Under each rail of a bridge saw, six seats on the wall's top carry the rail and anchor its studs. Design one seat.

1. It stands on a steel tube 300 mm wide with a 6 mm wall; the tube's top is flat over 276 mm. The tube is closed, with no access from inside.
2. Datum: the seat's centre, x across the wall. Two M20 studs stand upright at x ±100, y 0.
3. Two M16 jack screws press down on it at x ±100, y -50 while the rail is levelled.
4. Packing 260 x 60 mm, centred on the datum, then carries the rail: up to 11 kN down as the bridge passes.
5. Wet surroundings. Yearly need: 1,440.

The tube's 6 mm wall would give an M20 stud barely two and a half threads, and no nut can be reached inside. So the seat itself has to hold the thread. A plate 20 mm thick gives a thread as deep as the stud's diameter.

It is S235, cut to outline by laser and welded to the tube. The two holes are drilled in a jig and tapped, because the rail's studs must land on their 200 mm spacing.

The plate is 270 mm wide, so it stays on the tube's 276 mm flat and supports the full 260 mm of packing. It is 140 mm long: the jack screws' 8 mm radius ends 58 mm from the centre, 12 mm inside the edge. Under 11 kN the packing, even with slots for the studs, presses with less than 1 MPa.

CAD program (FreeCAD, mm):

```python
"""Rail pad."""

import FreeCAD as App
import Part
from FreeCAD import Vector

RAIL_PAD = (270, 140, 20)
STUD_X = 100

wide, high, thick = RAIL_PAD
holes = [(20, [(-STUD_X, 0), (STUD_X, 0)])]

piece = Part.makeBox(wide, high, thick, Vector(-wide / 2, -high / 2, 0))
for d, spots in holes:
    for x, y in spots:
        piece = piece.cut(Part.makeCylinder(d / 2, thick + 2, Vector(x, y, -1)))

result = piece
Part.show(result)
```
